A hand valve on a vacuum oven needs a seal round its stem.

- The stem's shank is 5.95 mm in diameter, smooth stainless steel. It makes four turns and moves 4 mm along its axis between shut and open.
- The seal sits in a 10 mm bore, 8 mm deep, between a 1 mm washer at the bottom and a 3 mm follower on top. Both have 6.2 mm holes.
- A cap nut presses the follower down until the nut meets the bore's rim. It must be possible to tighten it again after wear.
- Vacuum on one side, room air on the other; room temperature; solvent vapour may reach it. No grease.
- 1,200 a year.

Without grease, and with solvent vapour about, PTFE suits a stem that both turns and slides. It also creeps, so the nut must have travel left to follow it.

That sets the length. Washer and follower take 4 mm of the 8 mm bore. A ring 5 mm long leaves the follower 1 mm proud, and the nut can squeeze the ring by that much, a fifth of its length.

The outside is 10 mm, to fill the bore. The inside is 5.9 mm, 0.05 mm under the shank, so the ring already grips before the nut is tightened. Squeezed endwise, it can only spread against shank and bore.

It is a plain ring, turned and reamed from rod in one chucking, which keeps bore and outside concentric. A moulding tool isn't worth its cost at 1,200 a year.

The model, in CadQuery:

```python
"""Packing."""

import cadquery as cq

GLAND_D = 10
PACKING_L = 5
PACKING_BORE = 5.9  # tight on the stem before the nut squeezes it

result = (
    cq.Workplane("XY")
    .circle(GLAND_D / 2)
    .circle(PACKING_BORE / 2)
    .extrude(PACKING_L)
)
```
